- Job: the electrical contact at each end of a row of three LR44 cells in a toy. It passes about 100 mA to a thin soldered lead.
- Datum: the trough's floor, height upward.
- Cells: 11.6 mm across, their axis 5.9 mm above the floor.
- Trough: 12 mm deep. At each end, upright grooves 0.65 mm thick make it 13.6 mm wide at the rim; they taper to 0.4 mm thick and 13.35 mm wide at the floor.
- Floor: 1.6 mm thick, with a slot 3.3 × 0.56 mm at each end. The lead is joined below it.
- One of the two also has a 5 mm coil spring soldered to its face.
- It must stay in when the cells are changed, with no extra fastener.
- Must not corrode against the cells, and must take solder.
- 200,000 a year.

A flat plate that drops into the grooves needs no screw, only something to stop it rising. A tail does that: it passes through the floor's slot and is bent over beneath, where it also takes the lead.

The plate is 13.2 mm wide and 11.6 mm high, so it covers nearly all of the cell's end and stays below the trough's rim. Its lower corners, which enter the grooves first, are rounded by 0.5 mm.

Brass C260, 0.3 mm thick, bends sharply without cracking and carries 100 mA with ease. It is blanked and pierced in one stroke of a die, then nickel plated for the cells and the solder.

The tail is 3 mm wide with a 1 mm hole for the lead. Its bend has an inside radius of 0.3 mm and leaves a 4.2 mm leg. Flat, it needs 1.6 + 0.7 + 4.2 = 6.5 mm. The bend is made only once the plate is in place.

CAD program (build123d, mm):

```python
"""Contact. Its edges slide down grooves in the trough. Its tail goes through the floor, is bent over beneath it, and takes the lead.
It is drawn lying down: height runs along +X from the trough's floor at x = 0, and the face toward the cells is z = 0."""

import math
from build123d import *

DRAFT = 1.0
WALL = 1.6
CONTACT_THICK = 0.3
CONTACT_WIDE = 13.2
CONTACT_HIGH = 11.6
TAIL_WIDE, TAIL_HOLE, TAIL_BEND, TAIL_LEG = 3, 1, 0.3, 4.2
CONTACT_TAIL = round(WALL + math.pi / 2 * (TAIL_BEND + CONTACT_THICK / 2) + TAIL_LEG, 1)  # before it is bent
PLANES = {"X": Plane.YZ, "Y": Plane.XZ, "Z": Plane.XY}
CUT = Mode.SUBTRACT


def polygon(points, r=0.0):
    """A closed outline, its corners rounded by r."""
    turning = sum(a[0] * b[1] - b[0] * a[1] for a, b in zip(points, [*points[1:], points[0]]))
    with BuildSketch() as sketch:
        Polygon(*(points if turning > 0 else points[::-1]), align=None)
        if r:
            fillet(sketch.vertices(), r)
    return sketch.sketch


def rectangle(u0, u1, v0, v1, r=0.0):
    return polygon([(u0, v0), (u1, v0), (u1, v1), (u0, v1)], r)


def circle(u, v, d):
    with BuildSketch() as sketch:
        with Locations((u, v)):
            Circle(d / 2)
    return sketch.sketch


def prism(sketch, axis, start, end, draft=DRAFT):
    """The sketch, which is (y, z), (x, z) or (x, y), extruded along that axis. It has its size at start and narrows toward end."""
    way = Vector(*(float(axis == name) for name in "XYZ"))
    plane = Plane(way * start, PLANES[axis].x_dir, PLANES[axis].z_dir)
    ahead, solids = way * math.copysign(1, end - start), []
    for face in (plane * sketch).faces():
        solid = extrude(face, abs(end - start), dir=ahead, mode=Mode.PRIVATE).solid()
        walls = [f for f in solid.faces() if abs(f.normal_at().dot(way)) < 0.5]
        solids.append(solid.draft(walls, Plane(way * start, z_dir=ahead), draft) if draft else solid)
    return Part(solids)


def pad(sketch, axis, start, end, draft=DRAFT):
    add(prism(sketch, axis, start, end, draft))


def block(x0, x1, y0, y1, z0, z1):
    return prism(rectangle(x0, x1, y0, y1), "Z", z0, z1, 0)


def contact_outline():
    """Corners and their radii: a plate from x = 0, and the solder tail behind it."""
    half = [(-CONTACT_TAIL, TAIL_WIDE / 2, 0.8), (0, TAIL_WIDE / 2, 0.2), (0, CONTACT_WIDE / 2, 0.5), (CONTACT_HIGH, CONTACT_WIDE / 2, 1.5)]
    return [(x, -y, r) for x, y, r in half] + half[::-1]


def contact_blank():
    with BuildSketch() as blank:
        add(polygon([corner[:2] for corner in contact_outline()]))
        for x, y, r in contact_outline():
            fillet(blank.vertices().sort_by_distance((x, y, 0))[0], r)
        add(circle(TAIL_WIDE / 2 - CONTACT_TAIL, 0, TAIL_HOLE), mode=CUT)
    return prism(blank.sketch, "Z", 0, CONTACT_THICK, 0)


blank, rise = contact_blank(), TAIL_BEND + CONTACT_THICK
straight = TAIL_LEG - CONTACT_TAIL
with BuildPart() as contact:
    add(blank & block(-WALL, 20, -10, 10, -1, 1))
    pad((circle(-WALL, rise, 2 * rise) - circle(-WALL, rise, 2 * TAIL_BEND)) & rectangle(-WALL - 1, -WALL, -1, rise), "Y", -TAIL_WIDE / 2, TAIL_WIDE / 2, 0)
    add((blank & block(-20, straight, -10, 10, -1, 1)).moved(Pos(-WALL - rise, 0, rise) * Rot(0, 90, 0) * Pos(-straight, 0, 0)))

result = contact.part
```
